Please design the safety stop for the motor head of a laboratory stirrer. The head is clamped on a polished 50 mm column with a 2 mm wall. When a user loosens the clamp to change the paddle's depth, the head must not drop.

The stop sits on the column below the head and must lock at any height. Measured from the top face of the yoke, which is fixed on the column, the head's underside is at 149 mm in its highest position. The head must be able to come down by at least 90 mm. Its underside offers a flat ring from 50.4 to about 61 mm across.

The head weighs about 75 N, and may slip a short way before it lands. The stand is wiped with 70% ethanol. We need 300 a year, without special tooling.

The head's 90 mm of travel leaves 149 - 90 = 59 mm for a stop. I made it 46 mm high, so the head can come down 103 mm.

It is a plain ring turned from thick-walled 6061-T6 tube, which saves boring out a solid bar, and it is powder coated against wiping. The bore is 50.4 mm, to slide on tube of normal tolerance. The top end is 64 mm across, which covers the flat ring under the head. Below it is a 76 mm rim, and the lower part is 68 mm across.

Three M6 set screws, 120° apart, lock it at any height. They push against each other through the column, so the collar stays centred. At 1.6 N m each presses with 1.6 / (0.2 x 0.006) = 1,300 N. With a friction of 0.15 the three hold 3 x 1,300 x 0.15 = 585 N, which leaves a margin over 75 N for a head that lands with a jolt. The wall there gives each screw 8.8 mm of thread.

The model, in OpenSCAD:

```openscad
// Collar.

$fn = 96;

COLUMN_D = 50;
COLUMN_BORE = COLUMN_D + 0.4;  // room for the tube's tolerance
COLLAR_H = 46;
COLLAR_RIM = [
    [33, 0], [34, 1], [34, 17], [36, 17], [38, 19], [38, 38],
    [36, 40], [32, 40], [32, COLLAR_H - 1], [31, COLLAR_H]
];  // radius, height

module radial(angle, z, r) {
    rotate([0, 0, angle])
        translate([r, 0, z])
            rotate([0, 90, 0])
                children();
}

module collar_tips() {
    for (a = [-60, 60, 180])
        radial(a, 9, COLUMN_D / 2)
            children();
}

// Threads through a wall, from the bore outward.
module tap(d, wall) {
    translate([0, 0, -2])
        cylinder(d = d, h = wall + 4);
}

// A solid about z through (radius, z) corners.
module turned(points) {
    rotate_extrude()
        polygon(points);
}

module collar() {
    difference() {
        turned(concat(
            [[COLUMN_BORE / 2, 0]],
            COLLAR_RIM,
            [[COLUMN_BORE / 2, COLLAR_H]]
        ));
        collar_tips() tap(6, 9);
    }
}

collar();
```
